This piece closes the back of a stepper motor, holds the rear bearing and serves as the connection box. z = 0 is the motor's mounting face, the motor runs toward −z, and +y is up.

In front it meets a tube of 54 mm H7 bore ending at z = −96.8, which is set on its spigot with sealant. The bearing, 22 × 7 mm, starts at −94.4; a 21.6 mm spring needs 4.2 mm behind it and pushes with up to 120 N. Seat and spigot must be in line within 0.02 mm; the spigot's play in the tube comes on top. Coil ends reach −99.2, and eight leads go through to the box. The coils' insulator has a key at the top, 3 mm wide, between radii 24.5 and 26 mm; it reaches −96 and needs a notch in the spigot, which sets the piece's angle. Four M3 × 100 tie screws at radius 22.5 mm (45°, then every 90°) end at −3.4.

The box takes a terminal block 30 × 16 × 13.5 mm with two M2.5 screws 16 mm apart, an M3 earth screw, an M16 cable gland on top that can be aimed, with an O-ring of 1.5 mm cord, and a flat cover with a 1.5 mm gasket and three M3 screws. Stay ahead of z = −145. IP55, 3,000 a year.

The piece is two rooms back to back, with the bearing between them. That suits a casting in A380: each room draws from its own end, with draft, and a slide forms the gland port. The fits, faces and holes are machined, and so is the outside, which has no draft.

A 2.5 mm wall separates coil ends from terminals and has two grommet holes for the leads. At the top, the room cut for the gland's lock nut leaves 1.2 mm of it. A boss through it holds the 22.01 mm seat, deep enough for bearing and spring, with a 2.7 mm floor. The 53.99 mm spigot is turned in line with the seat.

The gland port is a plain 16.3 mm hole, not a thread, so that the gland can be turned to any angle and locked by a nut inside. It sits in a 25.4 mm spot face with an O-ring recess 1.15 mm deep.

The terminal block stands on two ribs on the boss. At the rim, a lip stops the cover 1.15 mm above the gasket's seat, so the squeeze does not depend on the fitter.

CAD program (CadQuery, mm):

```python
"""Rear housing. The cover stops on the lip round the gasket. The elbow is aimed in a plain port, and a lock nut inside draws its shoulder onto the spot face."""

import math
import cadquery as cq

BODY_D = 56.5
BODY_L = 130
FLANGE_T = 4.8
SHELL_L = 92
SEAM_Z = -FLANGE_T - SHELL_L
COVER_T = 2.5
LEAD_IN = 0.4
EDGE = 0.2
REGISTER_FIT = 0.01  # the middle of h6, in the shell's H7
DRAFT = 2
CAST_R = 0.8
BEARING_D = 22
BEARING_W = 7
SEAT_D = BEARING_D + 0.01  # H6 on this size, so that the bearing still slides in the cold
SEAT_BOSS_D = 27
FRONT_BEARING_Z = -1
COLLAR_L = 5
END_RING_L = 3
STACK_PLAY = 2.4  # free shaft between end ring and rear bearing: the pack's length has no effect on the bearings
WAVE_ROOM = 4.2
SHEET = 0.5
STACKS = 3
CORE_SHEETS = 22
MAGNET_T = 2
CORE_L = CORE_SHEETS * SHEET
IRON_L = 2 * STACKS * (CORE_L + MAGNET_T) - MAGNET_T
IRON_FRONT = FRONT_BEARING_Z - BEARING_W - COLLAR_L
IRON_REAR = IRON_FRONT - IRON_L
REAR_BEARING_Z = IRON_REAR - END_RING_L - STACK_PLAY
SEAT_FLOOR = REAR_BEARING_Z - BEARING_W - WAVE_ROOM
STATOR_D = 54
POLES = 8
POLE_PITCH = 360 / POLES
TIE_R = 22.5
TIE_ANGLES = (45, 135, 225, 315)
CAP_D = 52.4
CLOCK_ANGLE = 90
NOTCH_W = 3.3
NOTCH_DEPTH = 2.5
PHASE_ANGLES = (POLE_PITCH / 2, POLE_PITCH / 2 + 5 * POLE_PITCH)  # the first pole of A and of B
LEAD_ANGLE = -POLE_PITCH
POST_W = 6
GASKET_ROOM = 1.15
GASKET_D = 55
GASKET_SEAT_D = GASKET_D + 0.3
COVER_Z = -BODY_L + COVER_T
RIM_Z = COVER_Z + GASKET_ROOM
SPIGOT_Z = SEAM_Z + 3
RECESS_D = 50.4
WALL_FRONT, WALL_T = -99.8, 2.5
WALL_BACK = WALL_FRONT - WALL_T
BOSS_BACK = SEAT_FLOOR - 2.7
CHAMBER_D = 50.6
TIE_HEAD_Z, TIE_HEAD_ROOM = WALL_BACK - 1.1, 6
COVER_SCREW_R = 22.5
COVER_TAP_DEPTH = 7.5
COVER_ANGLES = (22.5, 157.5, 270)  # clear of the tie screws and of the gland's lock nut
EARTH_R, EARTH_ANGLE, EARTH_Z, EARTH_TAP_DEPTH, EARTH_ROOM = 22, 0, -109, 6, 7
GROMMET_R, GROMMET_ANGLES = 18.9, [a + LEAD_ANGLE for a in PHASE_ANGLES]
GROMMET_HOLE = 7.5
GROMMET_D = 9.2
GROMMET_LIP = 1
GROMMET_WEB = WALL_T - GROMMET_LIP
M3 = 3
M3_CLEAR = 3.4
PORT_Z = -112
PORT_HOLE = 16.3
SPOT_D, SPOT_Y = 25.4, 25.5
PORT_PAD_Y = 21.5
SPOT_RAMP = 3  # backs the spot face inside the coil recess
ORING_ROOM = 1.15
ORING_SEAT_D = 20
NUT_SEAT_Y, NUT_SEAT_D, NUT_SEAT_L = 21.6, 22, 4
TERMINAL_PITCH, TERMINAL_Y, TERMINAL_Z = 8, -3.5, BOSS_BACK - 4
BLOCK_SCREWS = [(side * TERMINAL_PITCH, TERMINAL_Y) for side in (-1, 1)]
BLOCK_TAP_DEPTH = 4.7
RIB_L = 10
RIB_W = 5.4
M25 = 2.5


def polar(r, angle):
    return (r * math.cos(math.radians(angle)), r * math.sin(math.radians(angle)), 0)


def slope(length, angle):
    return abs(length) * math.tan(math.radians(angle))


def level(z):
    return cq.Workplane("XY", origin=(0, 0, z))


def turned(*corners):
    """A turned piece from its section's (radius, z) corners."""
    return cq.Workplane("XZ").polyline(corners).close().revolve(360, (0, 0, 0), (0, 1, 0))


def crosswise(*corners):
    """A bar across the whole body from its section's (y, z) corners."""
    return cq.Workplane("YZ").polyline(corners).close().extrude(BODY_D / 2, both=True)


def circles(d, r, angles, z):
    return level(z).pushPoints([polar(r, a) for a in angles]).circle(d / 2)


def post_feet(r, angles, foot_z, top_z):
    """Footprints of drafted screw posts that run out into the outer wall."""
    width = POST_W + 2 * slope(top_z - foot_z, DRAFT)
    places = [cq.Location(polar(r + POST_W, a), (0, 0, 1), a) for a in angles]
    return level(foot_z).pushPoints(places).slot2D(2 * POST_W + width, width)


def is_upright_corner(edge):
    """True for the sharp upright edges along the chamber's outer wall."""
    centre = edge.Center()
    return abs(edge.startPoint().z - edge.endPoint().z) > 2 and math.hypot(centre.x, centre.y) > 24


def spigot_notch(z):
    """The mouth of the notch that takes an insulator's key."""
    place = cq.Location(polar(CAP_D / 2, CLOCK_ANGLE), (0, 0, 1), CLOCK_ANGLE)
    return level(z).pushPoints([place]).rect(2 * NOTCH_W, NOTCH_W)


def housing_recess():
    """The cast room for the rear coil ends, crossovers and lead joints; the grommets lie flush in its floor."""
    lean = slope(WALL_FRONT - SPIGOT_Z, DRAFT + 1)
    return (
        turned((SEAT_BOSS_D / 2, SPIGOT_Z), (RECESS_D / 2, SPIGOT_Z), (RECESS_D / 2 - lean, WALL_FRONT), (SEAT_BOSS_D / 2 + lean, WALL_FRONT))
        .faces("<Z").edges().fillet(CAST_R)
        .cut(crosswise((SPOT_Y - SPOT_RAMP, WALL_FRONT), (SPOT_Y, WALL_FRONT), (SPOT_Y, WALL_FRONT + SPOT_RAMP)))
        .union(circles(GROMMET_D + 2 * EDGE, GROMMET_R, GROMMET_ANGLES, WALL_FRONT + CAST_R).extrude(-GROMMET_LIP - CAST_R, taper=DRAFT + 1))
        .union(spigot_notch(SPIGOT_Z).extrude(-NOTCH_DEPTH, taper=DRAFT + 1))
    )


def housing_chamber():
    """The cast terminal chamber, with its screw posts, the terminal block's ribs and the pad behind the gland."""
    lean = slope(WALL_BACK - RIM_Z, DRAFT)
    chamber = turned((0, RIM_Z), (CHAMBER_D / 2, RIM_Z), (CHAMBER_D / 2 - lean, WALL_BACK), (SEAT_BOSS_D / 2, WALL_BACK),
                     (SEAT_BOSS_D / 2 - 0.5, BOSS_BACK), (0, BOSS_BACK))
    chamber = chamber.cut(crosswise((PORT_PAD_Y, RIM_Z), (BODY_D / 2, RIM_Z), (BODY_D / 2, WALL_BACK), (PORT_PAD_Y - lean, WALL_BACK)))
    for r, angles, top in ((COVER_SCREW_R, COVER_ANGLES, RIM_Z), (EARTH_R, [EARTH_ANGLE], EARTH_Z)):
        chamber = chamber.cut(post_feet(r, angles, WALL_BACK, top).extrude(top - WALL_BACK, taper=DRAFT))
    chamber = chamber.edges().filter(is_upright_corner).fillet(CAST_R + EDGE)
    chamber = chamber.faces(">Z").edges().fillet(CAST_R)
    ribs = level(BOSS_BACK).pushPoints(BLOCK_SCREWS).slot2D(RIB_L, RIB_W, 90).extrude(TERMINAL_Z - BOSS_BACK, taper=DRAFT + 1)
    return (
        chamber
        .cut(post_feet(TIE_R, TIE_ANGLES, WALL_BACK, TIE_HEAD_Z).extrude(TIE_HEAD_Z - WALL_BACK, taper=DRAFT))
        .cut(ribs)
    )


PORT = cq.Plane(origin=(0, SPOT_Y, PORT_Z), xDir=(1, 0, 0), normal=(0, 1, 0))

outer, spigot, seat = BODY_D / 2, (STATOR_D - REGISTER_FIT) / 2, SEAT_D / 2
housing = (
    turned((0, RIM_Z), (GASKET_SEAT_D / 2, RIM_Z), (GASKET_SEAT_D / 2, COVER_Z), (outer, COVER_Z),
           (outer, SEAM_Z - EDGE), (outer - EDGE, SEAM_Z), (spigot, SEAM_Z), (spigot, SPIGOT_Z - LEAD_IN), (spigot - LEAD_IN, SPIGOT_Z),
           (seat + LEAD_IN, SPIGOT_Z), (seat, SPIGOT_Z - LEAD_IN), (seat, SEAT_FLOOR), (0, SEAT_FLOOR))
    .cut(housing_recess())
    .cut(housing_chamber())
)
for d, top, depth in ((SPOT_D, 0, -outer), (ORING_SEAT_D, 0, ORING_ROOM), (PORT_HOLE, 0, SPOT_Y - NUT_SEAT_Y), (NUT_SEAT_D, NUT_SEAT_Y - SPOT_Y, NUT_SEAT_L)):
    housing = housing.cut(cq.Workplane(PORT).workplane(offset=top).circle(d / 2).extrude(-depth))
housing = (
    housing
    .cut(circles(TIE_HEAD_ROOM, TIE_R, TIE_ANGLES, TIE_HEAD_Z).extrude(RIM_Z - TIE_HEAD_Z))
    .cut(circles(M3_CLEAR, TIE_R, TIE_ANGLES, TIE_HEAD_Z).extrude(SPIGOT_Z - TIE_HEAD_Z))
    .cut(circles(GROMMET_HOLE, GROMMET_R, GROMMET_ANGLES, WALL_BACK).extrude(GROMMET_WEB))
    .cut(circles(M3, COVER_SCREW_R, COVER_ANGLES, RIM_Z).extrude(COVER_TAP_DEPTH))
    .cut(circles(EARTH_ROOM, EARTH_R, [EARTH_ANGLE], EARTH_Z).extrude(RIM_Z - EARTH_Z))
    .cut(circles(M3, EARTH_R, [EARTH_ANGLE], EARTH_Z).extrude(EARTH_TAP_DEPTH))
    .cut(level(TERMINAL_Z).pushPoints(BLOCK_SCREWS).circle(M25 / 2).extrude(BLOCK_TAP_DEPTH))
)

result = housing
```
